- Closes the front of an oil-filled gear case and carries the front bearings of two shafts.
- Measure forward from the case's joint face, and from the output axis. Angles run clockwise from 9 o'clock, seen from the front.
- Case: 244 mm spigot bore; seven M12 threads on a 274 mm circle, from -84° to 216° in 50° steps; 8 mm dowel at 91° on that circle; second shaft at 240°, with an 81 mm clearance bore round it from the joint face inward.
- Output bearing: outer ring 125 x 21, back at 18 mm, with a 1 mm shim pack behind it.
- Second bearing: outer ring 72 x 15, back at 12 mm, also shimmed; its axis is 58 mm aside and 100.5 mm below.
- Shaft seal: 68 x 90 x 10, changed from outside.
- The customer's hub starts at 48 mm.
- The output bearing loads its seat with up to about 24 kN radially and 9 kN forward.
- Dust and water outside; 600 a year; removed on site.

Two bearing seats, a seal bore and a spigot must agree in position, so I want one stiff piece. I use a grey iron sand casting, turned and bored. The 24 kN on a 125 by 21 mm ring is only 9 MPa of bearing pressure.

The outside is a shallow cone with a boss for the seal. It ends 43 mm ahead of the joint and leaves 5 mm to the hub. Both lower corners swell outward, one of them to surround the second bearing. Behind the cone the casting is hollowed between boss and spigot, with ribs across the hollow.

The seat floors lie 1 mm deeper than the ring backs, for the shims. The bolt heads sit in recesses on spot faces, with 17 mm of iron beneath. The seal's bore opens forward, so the seal comes out with the cover in place. Two slots at the joint take a pry bar to break the sealant.

The model, in FreeCAD:

```python
"""Output cover. z runs along the output axis, back into the case, with the joint face at z = 8; y is up."""

import math
import FreeCAD as App
import Part
from FreeCAD import Vector

CENTRES, LAY_ANGLE = 116, 240  # place of the intermediate shaft, from +x toward +y
STOCK, DRAFT, WALL = 3, 1.2, 11  # castings: machining stock, draft and wall
JOINT = 8
COVER_D, LOBE, LOBE_R = 300, (52, -91), 66
RIM_X, DOME_X, NOSE_X, NOSE_D = -15, -27, -35, 108
BOLT_HOLE = 13.5
COVER_CIRCLE, TOP_BOLT, BOLT_STEP, BOLT_SEAT, RECESS_W, SPOT_D = 274, 66, 50, -9, 27, 22
COVER_ANGLES = [TOP_BOLT + k * BOLT_STEP for k in range(-3, 4)]  # the wide gap is at the intermediate bearing
PRY_D, PRY_DEPTH = 20, 3  # a pry slot at each side of the joint
COVER_SPIGOT, SPIGOT_L, PLAY, LEAD_IN = 244, 6, 0.04, 1
DOWEL_OUT = 9
DOWEL_ANGLE = TOP_BOLT + BOLT_STEP / 2
DOWEL_SLIP = 8.05
OUT_FRONT, OUT_REAR = (70, 125, 26.25, 24, 21, 12.9, 20, 16), (60, 110, 23.75, 22, 19, 11.8, 19, 15)  # 30214, 30212
LAY_FRONT, LAY_REAR = (35, 72, 18.25, 17, 15, 8.7, 17, 14), (40, 80, 19.75, 18, 16, 9.4, 17, 14)  # 30207, 30208
CUP_FIT = 0.06  # the rear outer rings are pressed in; the front ones slide against their shims
OUT_SEATS, LAY_SEATS = (OUT_FRONT[1], OUT_REAR[1] - CUP_FIT), (LAY_FRONT[1], LAY_REAR[1] - CUP_FIT)
OUT_SHOULDERS, LAY_SHOULDERS, CAGE = (112, 98), (63, 71), 3  # room for the cages behind the outer rings: front and rear bore, depth
OUT_CUP = -10
LAY_CUP = -4
SHIM_T = 1  # DIN 988 packs, made up from 0.3 to 2 to leave the taper pairs 0.05 of end play
OUT_SEAL = (68, 90, 10)
SEAL_IN = 1
ORIGIN, AXIS = Vector(0, 0, 0), Vector(0, 0, 1)


def polar(d, angle):
    return d / 2 * math.cos(math.radians(angle)), d / 2 * math.sin(math.radians(angle))


LAY, DOWEL = polar(2 * CENTRES, LAY_ANGLE), polar(COVER_CIRCLE, DOWEL_ANGLE)
COVER_HOLES = [polar(COVER_CIRCLE, a) for a in COVER_ANGLES]
PRY_SLOTS = [polar(COVER_D + 4, a) for a in (0, 180)]


def turned(profile):
    """A body of revolution about z from corners (diameter, z) or (diameter, z, radius)."""
    points = [Vector(p[0] / 2, 0, p[1]) for p in profile]
    corners = []
    for i, p in enumerate(points):
        if len(profile[i]) > 2:
            r = profile[i][2]
            back = (points[i - 1] - p).normalize()
            ahead = (points[(i + 1) % len(points)] - p).normalize()
            half = back.getAngle(ahead) / 2
            middle = p + (back + ahead).normalize() * (r / math.sin(half) - r)
            corners.append((p + back * (r / math.tan(half)), middle, p + ahead * (r / math.tan(half))))
        else:
            corners.append((p, None, p))
    edges = []
    for i, (start, middle, end) in enumerate(corners):
        edges.append(Part.LineSegment(corners[i - 1][2], start).toShape())
        if middle is not None:
            edges.append(Part.Arc(start, middle, end).toShape())
    return Part.Face(Part.Wire(edges)).revolve(ORIGIN, AXIS, 360)


def drilled(d, depth):
    """A blind hole down from z = 0 with its drill point."""
    return turned([(0, 0), (d, 0), (d, -depth), (0, -depth - d / 2 * math.tan(math.radians(20)))])


def cover_outline(z, inset=0):
    """A circle, drawn out at both lower corners to take the intermediate bearing."""
    tangent = math.degrees(math.atan2(LOBE[1], LOBE[0]) + math.acos((COVER_D / 2 - LOBE_R) / math.hypot(*LOBE)))
    lobe, lobe_d = Vector(LOBE[0], LOBE[1], z), 2 * (LOBE_R - inset)
    right = [Vector(*polar(COVER_D - 2 * inset, tangent), z),
             lobe + Vector(*polar(lobe_d, tangent), 0),
             lobe + Vector(*polar(lobe_d, (tangent - 90) / 2), 0),
             lobe + Vector(0, -lobe_d / 2, 0)]
    left = [Vector(-p.x, p.y, z) for p in right]
    return Part.Wire([
        Part.Arc(left[0], Vector(0, COVER_D / 2 - inset, z), right[0]).toShape(),
        Part.LineSegment(right[0], right[1]).toShape(),
        Part.Arc(right[1], right[2], right[3]).toShape(),
        Part.LineSegment(right[3], left[3]).toShape(),
        Part.Arc(left[3], left[2], left[1]).toShape(),
        Part.LineSegment(left[1], left[0]).toShape(),
    ])


def recess_outline(r, z):
    """A slot from the bolt circle outward along x."""
    a, b = COVER_CIRCLE / 2, COVER_CIRCLE / 2 + 30
    return Part.Wire([
        Part.Arc(Vector(a, r, z), Vector(a - r, 0, z), Vector(a, -r, z)).toShape(),
        Part.LineSegment(Vector(a, -r, z), Vector(b, -r, z)).toShape(),
        Part.Arc(Vector(b, -r, z), Vector(b + r, 0, z), Vector(b, r, z)).toShape(),
        Part.LineSegment(Vector(b, r, z), Vector(a, r, z)).toShape(),
    ])


def cover_outside():
    """The casting's outside, with stock on the boss, the bolt seats and the joint side."""
    rim, fall = JOINT + STOCK, (RIM_X - DOME_X) / (COVER_D - NOSE_D)
    height = rim - NOSE_X + 2 * STOCK
    inset = height * math.tan(math.radians(DRAFT))
    cover = Part.makeLoft([cover_outline(rim), cover_outline(rim - height, inset)], True, True)
    cover = cover.common(turned([(0, NOSE_X - 2), (NOSE_D - 2, NOSE_X - 2, 3), (NOSE_D + 4, DOME_X, 6),
                                 (COVER_D + 60, RIM_X + 60 * fall), (COVER_D + 60, rim), (0, rim)]))
    # the edge between the dome and the drafted side
    edges = [e for e in cover.Edges
             if e.BoundBox.ZMax < 0 and all(math.hypot(v.X, v.Y) > NOSE_D for v in e.Vertexes)]
    cover = cover.makeFillet(2.5, edges)
    cover = cover.fuse(turned([(0, rim), (COVER_SPIGOT + 2 * STOCK + 1, rim),
                               (COVER_SPIGOT + 2 * STOCK, rim + SPIGOT_L), (0, rim + SPIGOT_L)])).removeSplitter()
    recesses = []
    top, depth = BOLT_SEAT - 1.5, 12
    r1, r2 = RECESS_W / 2, RECESS_W / 2 + depth * math.tan(math.radians(20))
    for angle in COVER_ANGLES:  # recesses for the bolt heads; the lowest is closed, the others run out to the rim
        if angle == COVER_ANGLES[0]:
            recess = Part.makeCone(r1, r2, depth, Vector(COVER_CIRCLE / 2, 0, top), Vector(0, 0, -1))
        else:
            recess = Part.makeLoft([recess_outline(r1, top), recess_outline(r2, top - depth)], True, True)
        recesses.append(recess.rotated(ORIGIN, AXIS, angle))
    return cover.cut(recesses)


def cover_core():
    """The bore, and the hollow between bearing boss and spigot with its three ribs and a pad"""
    top, floor = JOINT + SPIGOT_L + STOCK, DOME_X + WALL
    hollow = turned([(148, top), (154, floor + 3, 5), (COVER_SPIGOT - 28, floor + 7, 5), (COVER_SPIGOT - 22, top)])
    height = 50
    inset = height * math.tan(math.radians(3))
    sections = []
    for z, off in ((DOME_X, 0), (DOME_X + height, inset)):
        a, b, w = CENTRES - 20 - 30 + off, CENTRES - 20 + 30 - off, 7 - off
        sections.append(Part.makePolygon([Vector(a, -w, z), Vector(b, -w, z), Vector(b, w, z),
                                          Vector(a, w, z), Vector(a, -w, z)]))
    rib = Part.makeLoft(sections, True, True)
    ribs = [rib.rotated(ORIGIN, AXIS, LAY_ANGLE + a) for a in (90, 180, 270)]
    pad_r = LAY_FRONT[1] / 2 + 14
    pad = Part.makeCone(pad_r, pad_r - inset, height, Vector(*LAY, DOME_X))
    bore = turned([(0, NOSE_X - 2), (OUT_SEAL[1] - 10, NOSE_X - 2), (OUT_SEAL[1] - 8, OUT_CUP + 2, 3),
                   (OUT_FRONT[1] - 9, OUT_CUP + 2, 3), (OUT_FRONT[1] - 7, top), (0, top)])
    return hollow.cut([*ribs, pad]).fuse(bore)


def seal_seat(seal, face, step, way=1):
    """A seal's bore, from its lead-in to the shoulder behind it."""
    floor = face + way * (SEAL_IN + seal[2])
    return [(seal[1] + 1.2, face), (seal[1], face + way), (seal[1], floor), (seal[1] - step, floor)]


COVER_BORE = [*seal_seat(OUT_SEAL, NOSE_X, 4),
              (OUT_SEAL[1] - 4, OUT_CUP - 6), (OUT_SHOULDERS[0], OUT_CUP - 6), (OUT_SHOULDERS[0], OUT_CUP - SHIM_T),  # room for the cage
              (OUT_SEATS[0], OUT_CUP - SHIM_T), (OUT_SEATS[0], JOINT + SPIGOT_L - 1), (OUT_FRONT[1] + 2, JOINT + SPIGOT_L)]  # bearing seat
COVER_JOINT = [(COVER_SPIGOT - 2, JOINT + SPIGOT_L), (COVER_SPIGOT - PLAY, JOINT + SPIGOT_L - 1), (COVER_SPIGOT - PLAY, JOINT), (COVER_D + 60, JOINT)]

cover = cover_outside().cut(cover_core())
cover = cover.common(turned([*COVER_BORE, *COVER_JOINT, (COVER_D + 60, NOSE_X)]))

seat = LAY_CUP - SHIM_T
cover = cover.cut(Part.makeCylinder(LAY_SEATS[0] / 2, 30, Vector(*LAY, seat)))
cover = cover.cut(Part.makeCylinder(LAY_SHOULDERS[0] / 2, CAGE - SHIM_T, Vector(*LAY, seat - (CAGE - SHIM_T))))
cover = cover.cut(Part.makeCone(LAY_SEATS[0] / 2 - 1, LAY_SEATS[0] / 2 + LEAD_IN, LEAD_IN + 1,
                                Vector(*LAY, JOINT + SPIGOT_L - LEAD_IN - 1)))
for at in PRY_SLOTS:
    cover = cover.cut(Part.makeCylinder(PRY_D / 2, PRY_DEPTH, Vector(*at, JOINT - PRY_DEPTH)))
for at in COVER_HOLES:
    cover = cover.cut(Part.makeCylinder(SPOT_D / 2, 10, Vector(*at, BOLT_SEAT - 10)))
    cover = cover.cut(Part.makeCylinder(BOLT_HOLE / 2, 20, Vector(*at, BOLT_SEAT)))
cover = cover.cut(drilled(DOWEL_SLIP, DOWEL_OUT + 2).translated(Vector(*DOWEL, JOINT)))

result = cover.removeSplitter()
Part.show(result)
```
